Please design the underside of a closed gearbox that turns a floor robot's left mopping pad. It stands on the robot's deck, above water and dirt.

Measure from the output axis at the case's rim: x to the robot's left, y forward, z down. The case's outline is a belt round circles of radius 22.2 at (0, 0), 14 at (16.3, −16.3), 11.2 at (29.4, −10.2) and 14.2 at the motor, (32.4, 0.9). Its cavity follows 1.9 mm inside that line. The motor's pinion ends at z −5.7 and must not creep off.

Two 2 mm gear pins, at the middle two centres, stand in the case in sockets 1.55 mm deep with 0.05 mm of play, and reach z 1.5. The output journal, 11.85 mm, runs in a keyed bush 12 × 15 × 3. The case has pilot holes at (−19.9, 11.5), (46, −5.5), and for screws from the deck at (−22.6, −4), (17.6, −31.1), (39.9, 13.9). The deck lies at z 2.5, with a 19.6 mm hole on the output axis, 2.4 mm holes for its three screws, and recesses 5 mm wide and 2 mm deep for the heads of the first two. All five screws are 2.2 mm.

Peak output is 0.35 N m, or 18 N at the last gear's teeth. We build 200,000 a year.

The distance to the deck sets the plate at 2.5 mm. It is moulded in PC-ABS, which holds the pin centres under the 18 N tooth load.

Round the output, a ring of 19.2 mm carries the bush with 0.09 mm of press and a slot for its key. The ring stands 1.5 mm below the plate and enters the deck's 19.6 mm hole with 0.2 mm of play all round, so the same feature guides the whole gearbox into place. The three deck screws, with 0.1 mm round them, then set its position.

Each gear pin gets a socket 1.55 mm deep. A shallow groove round it keeps moulding marks on the gears from rubbing. Under the pinion, a 3.2 mm pip ends 0.5 mm short of it and stops it from working off its shaft.

A curved rib near the motor dips 1.5 mm into the case, 0.15 mm clear of its wall, and guides that end in. The two closing screws, with 0.1 mm round them, locate the lid. The gear pins can't: 0.05 mm of play in sockets 1.55 mm deep lets them lean by some 0.35 mm over the 11 mm between case and lid. Five lugs with 2.4 mm holes match the case: two screws close the box for testing, and the other three later pass through from the deck.

CAD program (FreeCAD, mm):

```python
"""Left mop case lid. The case's rim, z 0 in the brief, lies at z = 13.5 here."""

import math
import FreeCAD as App
import Part
from FreeCAD import Vector

DRAFT = 0.6
GATE_SINK = 0.6
SMALL_CLEAR = 2.4
SMALL_BOSS_D = 5.2
LEAD_IN = 0.3  # chamfer of journals and seats
SHIFT = 0.3
PINION, CLUSTER_PINION = 14, 12  # teeth
CLUSTERS = {"First gear": (0.5, 32), "Second gear": (0.6, 36)}  # wheel's module and teeth
CASE_RIM = 13.5
CASE_DEPTH = 16
CASE_WALL = 2
FACE = 5
LEVEL_A = 2.8
GEAR_PIN_D = 2
PIN_SOCKET = 1.55
GEAR_HUB_D, GEAR_GATE_R = 4.4, 2.8  # the gears on pins are gated beside the hub
MOP_BUSH = (12, 15, 3)
BUSH_KEY = (2, 0.6)
MOTOR_370 = {"pitch": 17, "screw": 3}
MOP_TRAIN = {
    "output": (0.7, 54),
    "gears": ("Second gear", "First gear"),
    "ways": (-45, 25, 75),
    "motor": MOTOR_370,
    "lugs": ((0, 150), (3, -25), (0, 190), (1, -85), (3, 60)),
}


def polar(r, angle, about=(0, 0)):
    return about[0] + r * math.cos(math.radians(angle)), about[1] + r * math.sin(math.radians(angle))


def disc(at, d, z0, z1):
    return Part.makeCylinder(d / 2, z1 - z0, Vector(*at, z0))


def drafted_disc(at, d, z0, z1):
    """A round boss from z0 to z1, narrowing toward z1 by the draft."""
    height = abs(z1 - z0)
    end_r = d / 2 - height * math.tan(math.radians(DRAFT))
    return Part.makeCone(d / 2, end_r, height, Vector(*at, z0), Vector(0, 0, math.copysign(1, z1 - z0)))


def path(steps, z0, z1):
    """A closed outline, extruded: a point is reached by a line, a pair of points by an arc through the first."""
    edges, at = [], steps[0]
    for step in (*steps[1:], steps[0]):
        curved = isinstance(step[0], tuple)
        end = step[1] if curved else step
        if math.dist(at, end) > 1e-6:
            if curved:
                curve = Part.Arc(Vector(*at, z0), Vector(*step[0], z0), Vector(*end, z0))
            else:
                curve = Part.LineSegment(Vector(*at, z0), Vector(*end, z0))
            edges.append(curve.toShape())
        at = end
    return Part.Face(Part.Wire(edges)).extrude(Vector(0, 0, z1 - z0))


def band(r0, r1, a0, a1, about, z0, z1):
    middle = (a0 + a1) / 2
    return path([
        polar(r0, a0, about),
        polar(r1, a0, about),
        (polar(r1, middle, about), polar(r1, a1, about)),
        polar(r0, a1, about),
        (polar(r0, middle, about), polar(r0, a0, about)),
    ], z0, z1)


def hull(circles, by, z0, z1):
    """The outline that a belt would take round circles (centre, radius)."""
    def reach(circle, a):
        return circle[0][0] * math.cos(a) + circle[0][1] * math.sin(a) + circle[1]

    runs = []
    for one in circles:
        for two in circles:
            (p, r), (q, s) = one, two
            if math.dist(p, q) > abs(r - s):
                a = math.atan2(q[1] - p[1], q[0] - p[0]) - math.acos((r - s) / math.dist(p, q))
                if all(reach(circle, a) < reach(one, a) + 1e-6 for circle in circles):
                    runs.append((math.degrees(a) % 360, one, two))
    runs.sort()
    steps = [polar(runs[0][1][1] + by, runs[0][0], runs[0][1][0])]
    for (a, _, (q, s)), (b, _, _) in zip(runs, runs[1:] + runs[:1]):
        steps += [polar(s + by, a, q), (polar(s + by, a + (b - a) % 360 / 2, q), polar(s + by, b, q))]
    return path(steps, z0, z1)


def seat(d, mouth, floor, at=(0, 0)):
    lead = Part.makeCone(d / 2 + LEAD_IN, d / 2, LEAD_IN, Vector(*at, mouth))
    return lead.fuse(disc(at, d, mouth + LEAD_IN, floor))


def tip_r(module, teeth, shift):
    return module * (teeth / 2 + 1 + shift)


def meshes(train):
    """From the output back to the motor: module, teeth of the driven wheel, teeth of its driver."""
    wheels = [train["output"]] + [CLUSTERS[name] for name in train["gears"]]
    drivers = [CLUSTER_PINION] * len(train["gears"]) + [PINION]
    return [(*wheel, driver) for wheel, driver in zip(wheels, drivers)]


def gear_axes(train):
    axes = [(0, 0)]
    for (module, driven, driver), way in zip(meshes(train), train["ways"]):
        axes.append(polar(module * (driven + driver) / 2, way, axes[-1]))
    return axes


def case_circles(train):
    """The room that each gear and the motor's screws need."""
    radii = [tip_r(module, teeth, -SHIFT) + 0.8 for module, teeth, _ in meshes(train)]
    motor = train["motor"]
    return list(zip(gear_axes(train), radii + [motor["pitch"] / 2 + motor["screw"] + 0.7]))


def lugs(train):
    circles = case_circles(train)
    points = []
    for k, way in train["lugs"]:
        axis = circles[k][0]
        x, y = polar(1, way)
        reach = max((c[0] - axis[0]) * x + (c[1] - axis[1]) * y + r for c, r in circles)
        points.append(polar(reach + CASE_WALL + 0.8, way, axis))
    return points


def pin_socket(mouth, at):
    """A gear bears on the rim of its pin's socket."""
    ring = disc(at, 2 * GEAR_GATE_R + 1.6, mouth, mouth + GATE_SINK).cut(
        disc(at, GEAR_HUB_D, mouth, mouth + GATE_SINK))
    return [seat(GEAR_PIN_D + 0.05, mouth, mouth + PIN_SOCKET, at), ring]


def gear_lid(train):
    """A plate with pin sockets, a pilot that enters the case, and a pip that keeps the pinion on its shaft."""
    circles, axes = case_circles(train), gear_axes(train)
    plate = hull(circles, CASE_WALL, CASE_RIM, CASE_DEPTH)
    bosses = [disc(p, SMALL_BOSS_D + 0.3, CASE_RIM, CASE_DEPTH) for p in lugs(train)]
    motor, r = circles[-1]
    way = train["ways"][-1]
    pilot = band(r - 1.3, r - 0.05, way - 60, way + 60, motor, CASE_RIM - 1.5, CASE_RIM)
    pip = drafted_disc(motor, 3.2, CASE_RIM, LEVEL_A + FACE + 0.5)
    body = plate.multiFuse(bosses + [pilot, pip]).removeSplitter()
    for axis in axes[1:-1]:
        for hole in pin_socket(CASE_RIM, axis):
            body = body.cut(hole)
    for p in lugs(train):
        body = body.cut(disc(p, SMALL_CLEAR, CASE_RIM, CASE_DEPTH))
    return body


def bush_seat(body, bush, z0):
    """A seat that the bush enters at z0, with a shoulder to stop on."""
    bore, outside, length = bush
    width, height = BUSH_KEY
    play = 0.1
    body = body.fuse(drafted_disc((0, 0), outside + 4.2, z0, z0 + length + 1)).removeSplitter()
    body = body.cut(seat(outside - 0.09, z0, z0 + length))
    key = Part.makeBox(width + 2 * play, 0.6 + height + play, length,
                       Vector(-width / 2 - play, outside / 2 - 0.6, z0))
    body = body.cut(key)
    return body.cut(disc((0, 0), bore + 0.6, z0, z0 + length + 1))


lid = gear_lid(MOP_TRAIN)
lid = bush_seat(lid, MOP_BUSH, CASE_RIM)

result = lid.removeSplitter()
Part.show(result)
```
